Each jaw of a log grapple swings on two short pins, one in each side of the frame. Outside the frame, the jaw's tine holds the pin. This part holds its inboard end, so that the pin is not left cantilevered.

From the pivot's axis, x outboard and y up:

- The pin is 30 mm. The jaw's cross tube, 60.3 mm, lies at (5, −74) and carries the part.
- A retaining tab with a 12 mm end radius is fixed to the jaw at (48, −16).

Across the jaw, from the grapple's centre plane:

- The frame's bush ends at 79.5 mm and needs at least 2 mm of play.
- The nearest lug ends at 62 mm.

The pin puts up to 43 kN on it, in any direction, when one jaw alone is loaded at the cylinder's relief pressure. Grit and rain are normal. Numbers: four a grapple, 1,200 a year.

This is a flat link between a pin and a tube, so it is laser cut, and its pin hole is reamed. I take 8 mm wear steel of 450 HB. It stands from 69 to 77 mm, with 2.5 mm left to the bush.

Round the pin the radius is 29 mm. That leaves 14 mm beside the hole on each side, and 43 kN over 224 mm² makes 192 MPa. The pin presses on its hole with 179 MPa. More radius would be easy to add for strength, but the retaining tab stands in the way: straight flanks from the 29 mm end to the 39 mm end pass it with about 2 mm to spare.

The 39 mm end surrounds the tube with about 9 mm of plate, enough for a weld on both faces. Its hole is 60.7 mm, so that it slides over the tube. The shape is symmetrical through its thickness and serves left and right.

The model, in build123d:

```python
"""Pivot ear."""

import math
from build123d import *

UP = (0, 0, 1)
WELD_PLAY = 0.4
TUBE_AT = (5, -74)
MAIN_D = 30
TUBE_D = 60.3
COLLAR_R = 39
EAR_R = 29
EAR_T = 8


def belted(*circles):
    """Outline drawn taut round (centre, radius) circles, listed anticlockwise."""
    with BuildSketch() as sketch:
        with BuildLine():
            runs = []
            for (a, ra), (b, rb) in zip(circles, circles[1:] + circles):
                span = Vector(b) - Vector(a)
                out = span.normalized().rotate(Axis.Z, -math.degrees(math.acos((ra - rb) / span.length)))
                runs.append(Line(Vector(a) + out * ra, Vector(b) + out * rb))
            for one, other in zip(runs, runs[1:] + runs):
                TangentArc(one @ 1, other @ 0, tangent=one % 1)
        make_face()
    return sketch.sketch


TUBE_HOLE = (TUBE_AT, TUBE_D + WELD_PLAY)
outline = belted(((0, 0), EAR_R), (TUBE_AT, COLLAR_R))
thickness = EAR_T
holes = [((0, 0), MAIN_D), TUBE_HOLE]

with BuildPart() as part:
    extrude(outline, thickness, dir=UP)
    for at, d in holes:
        with Locations(Vector(at)):
            Hole(d / 2)

result = part.part
```
